A gearmotor drives a small pinion, and its gearhead must not feel the tooth force. This housing carries the pinion's two needle bearings (14 mm outside, 10 mm wide) and joins the motor to a fixed plate. The datum is the plate's rear face, which has an 18 mm reamed hole. The motor's face lies 25 mm behind it; the motor is 32 mm across, with a 16 mm pilot 1.5 mm high and four M3 threads on a 26 mm circle. Screws come through the plate into those threads. The teeth's middle is 18 mm ahead of the datum and loads the pinion with up to 1,073 N radially. Screw heads on the turning gear pass 9 mm ahead. A 2 mm pin through pinion and shaft, 18.5 mm behind the datum, is fitted last and must come out for service. Yearly need: 12.

The closer the front bearing is to the teeth, the less it carries. I let a 17.98 mm nose reach 7.5 mm into the plate's hole, 1.5 mm short of the passing screw heads, and put the front bearing mostly inside it. Its middle is then 16.5 mm from the load. With the bearings 10 mm apart, the front one takes 1,073 x 26.5 / 10 = 2.8 kN and the rear one 1.8 kN.

The piece is turned from 32 mm stainless bar to match the motor. One 13.98 mm bore holds both bearings, so they are in line, and a 12 mm lip stops them at the front. The nose keeps 2 mm of wall round the bearing. A 16.04 mm recess, 2 mm deep, centres the motor.

Four 3.4 mm holes pass the long screws. Two opposite 4 mm holes let a punch drive the pin in and out.

The model, in build123d:

```python
"""Pinion housing. Its two needle bearings take the tooth force, so that the gearhead gives only torque.

x runs along the housing's axis toward the teeth; the datum, the plate's rear face, lies at x = -208.
"""

import math
from build123d import *

PLAY = 0.04
TIGHT = 0.02
JACKET_X = (-200, -108.5)
MOTOR_PLATE_T = 8
ROTATION_PILOT_D = 16
PINION_HOUSING_X, PINION_PILOT_D, PINION_PIN_X = (-233, -200.5), 18, -226.5
NEEDLE_BEARING, NEEDLE_X = (10, 14, 10), (-211.5, -221.5)  # HK 1010, and their rear faces
ROTATION_MOTOR = (32, 124, 50, 6, 11)
X, Y, Z = Vector(1, 0, 0), Vector(0, 1, 0), Vector(0, 0, 1)
PITCH = {2: 0.4, 2.5: 0.45, 3: 0.5, 4: 0.7, 5: 0.8, 6: 1, 8: 1.25, 10: 1.5}
CLEARANCE = {2: 2.4, 2.5: 2.9, 3: 3.4, 4: 4.5, 5: 5.5}
POINT = 0.5 / math.tan(math.radians(70))
CUT = Mode.SUBTRACT


def cos(degrees):
    return math.cos(math.radians(degrees))


def sin(degrees):
    return math.sin(math.radians(degrees))


def radial(x, r, angles):
    """Seats round the x axis, at angles from z toward -y."""
    return [Plane((x, -r * sin(a), r * cos(a)), x_dir=X, z_dir=(0, -sin(a), cos(a))) for a in angles]


def ring_of(plane, r, angles):
    """Seats on a bolt circle about a plane's origin."""
    return [Plane(plane.from_local_coords((r * cos(a), r * sin(a))), z_dir=plane.z_dir) for a in angles]


def outline(corners, plane=Plane.XY):
    """A sketch through corners (u, v), or (u, v, radius) where they are rounded."""
    with BuildSketch(plane) as sketch:
        Polygon(*[c[:2] for c in corners], align=None)
        for c in corners:
            if len(c) > 2 and c[2]:
                fillet(sketch.vertices().sort_by_distance((*c[:2], 0))[0], c[2])
    return sketch.sketch


def skin(start, steps, edge, side):
    """Corners (place, radius) of steps (diameter, up to) or (diameter, diameter, up to); edges that face an end get a lead-in."""
    points, at = [], start
    for *ds, to in steps:
        points += [p for p in ((at, ds[0] / 2), (to, ds[-1] / 2)) if p not in points[-1:]]
        at = to
    points = points if steps else [(start, 0)]
    out = []
    for k, (z, r) in enumerate(points):
        before, after = points[max(k - 1, 0)], points[min(k + 1, len(points) - 1)]
        rises = before[0] == z and after[1] == r and all(side * (r - p[1]) > 0 for p in points[:k])
        falls = after[0] == z and before[1] == r and all(side * (r - p[1]) > 0 for p in points[k + 1:])
        step, run = (before, after) if rises else (after, before)
        c = min(edge, abs(run[0] - z) / 2.5, abs(step[1] - r) * 0.6 or edge) if r and (rises or falls) else 0
        bevel = [(z, r - side * c), (z + math.copysign(c, run[0] - z), r)]
        out += [(z, r)] if c < 0.15 else bevel if rises else bevel[::-1]
    return out


def turned(along, start, outer, inner=(), edge=0.4, mode=Mode.ADD, at=Location()):
    """Revolves a stepped outside, and a stepped bore, about an axis."""
    end, way = outer[-1][-1], {"X": X, "Y": Y, "Z": Z}[along]
    bore = skin(start, inner, edge, -1) if inner else [(start, 0), (end, 0)]
    side = Y if along == "X" else X
    section = outline(skin(start, outer, edge, 1) + bore[::-1], Plane((0, 0, 0), x_dir=way, z_dir=way.cross(side)))
    revolve(at * section, Axis(at.position, heading(at, way)), mode=mode)


def holes(where, d, depth, kind="drill", sink=0, pitch=0):
    """Holes at seats. kind: drill, flat (flat bottom), ream, seat (flat bottom, to size) or tap. sink: diameter of a 90 degree countersink."""
    r, core = d / 2, (d - (pitch or PITCH.get(d, 0))) / 2
    mouth = [(0, 0.2), (sink / 2 + 0.2, 0.2), (r, r - sink / 2)] if sink else [(0, 0.02), (r, 0.02)]
    if kind == "tap":
        floor = depth + 4 * (r - core)
        bottom = [(r, -depth), (core, -depth), (core, -floor), (0, -floor - 2 * core * POINT)]
    else:
        bottom = [(r, -depth), (0, -depth - (d * POINT if kind == "drill" else 0))]
    tool = Solid.revolve(outline([*mouth, *bottom], Plane.XZ).face(), 360, Axis.Z)
    add([seat.location * tool for seat in where], mode=CUT)


def heading(frame, way):
    """A direction of a frame, as seen from outside it."""
    return (frame * Pos(way)).position - frame.position


(rear, front), face, (_, outside, width) = PINION_HOUSING_X, JACKET_X[0] - MOTOR_PLATE_T, NEEDLE_BEARING
with BuildPart() as part:
    turned("X", rear, [(ROTATION_MOTOR[0], face), (PINION_PILOT_D - TIGHT, front)],
           [(ROTATION_PILOT_D + PLAY, rear + 2), (outside - TIGHT, NEEDLE_X[0] + width), (outside - 2, front)], edge=0.3)
    holes(ring_of(Plane((face, 0, 0), x_dir=Z, z_dir=X), 13, range(45, 360, 90)), CLEARANCE[3], face - rear + 0.5)
    holes(radial(PINION_PIN_X, ROTATION_MOTOR[0] / 2, (0, 180)), 4, 10)  # to drive the pinion's pin in and out

result = part.part
```
